Please design the upright that carries one end of a track unit on our beach robot. It stands between two 40 x 40 mild steel rails. Take the lower rail's top face as zero; the upper rail's underside is at 376. All outer faces lie flush.

The track unit is pulled against the outer face by two M12 bolts at heights 40 and 110, on the post's centreline. They screw into threaded steel bosses of 21.8 diameter and 45 long, which end flush with that face. On the inner face of the rear pair a light sheet chute hangs on two M5 screws at 337 and 361. Nobody can reach behind those screws.

Worst load: 3.8 kN upwards, 104 outside the outer face. Salt air and wet sand all round. We need 80 a year, and one pattern should fit all four corners.

The load acts 104 + 20 = 124 from the post's axis. That is a couple of 3.8 kN x 124 mm = 471 N m, which the rails hold at both ends. It bends the post most at the upper bolt: 471 x 266 / 376 = 333 N m.

I saw the post from 40 x 40 x 2 square tube in S235, 376 long, so that it welds flush to the rails. Two 22 mm holes go through both walls. Each boss is welded in at both, so the bolt's pull doesn't crush the tube. Even if the bosses add no strength, the drilled section sees about 177 MPa from bending and up to 18 from the load along the post, against a yield of 235.

For the chute I drill two 7 mm holes in the inner wall only, for M5 rivet nuts, which set from one side. Every post gets them, used or not, so there is one drilling jig and one part. The front pair carries no chute, and its open holes would let salt water and sand into the bare inside of the tube, which has no drain: I close each with a snap-in plastic plug, for a 7 mm hole in a 2 mm wall, after painting. Primer and powder go on after the frame is welded.

The model, in CadQuery:

```python
"""Mount post. z counts from the ground: the lower rail's top face, the brief's zero, is at z = 145. The outer face looks to -y."""

import cadquery as cq

RIVET_NUT_D = 7
BELLY = 105
SEAM = 561
TUBE = 40
TUBE_WALL = 2
BOSS_D = 22
MOUNT_BOLT_Z = (185, 255)
CHUTE_SCREW_Z = (482, 506)  # rivet nuts in the rear pair, plastic plugs in the front pair


def box_tube(size, wall, start, end):
    """Feature: a length of square tube along z."""
    plane = cq.Workplane("XY", origin=(0, 0, start))
    bore = plane.rect(size - 2 * wall, size - 2 * wall).extrude(end - start).edges("|Z").fillet(wall)
    return plane.rect(size, size).extrude(end - start).edges("|Z").fillet(2 * wall).cut(bore)


POST_Z = (BELLY + TUBE, SEAM - TUBE)

boss_holes = (
    cq.Workplane("XZ")
    .pushPoints([(0, z) for z in MOUNT_BOLT_Z])
    .circle(BOSS_D / 2)
    .extrude(TUBE / 2, both=True)
)
rivet_nut_holes = (
    cq.Workplane("XZ", origin=(0, TUBE / 2, 0))
    .pushPoints([(0, z) for z in CHUTE_SCREW_Z])
    .circle(RIVET_NUT_D / 2)
    .extrude(TUBE_WALL)
)

result = box_tube(TUBE, TUBE_WALL, *POST_Z).cut(boss_holes).cut(rivet_nut_holes)
```
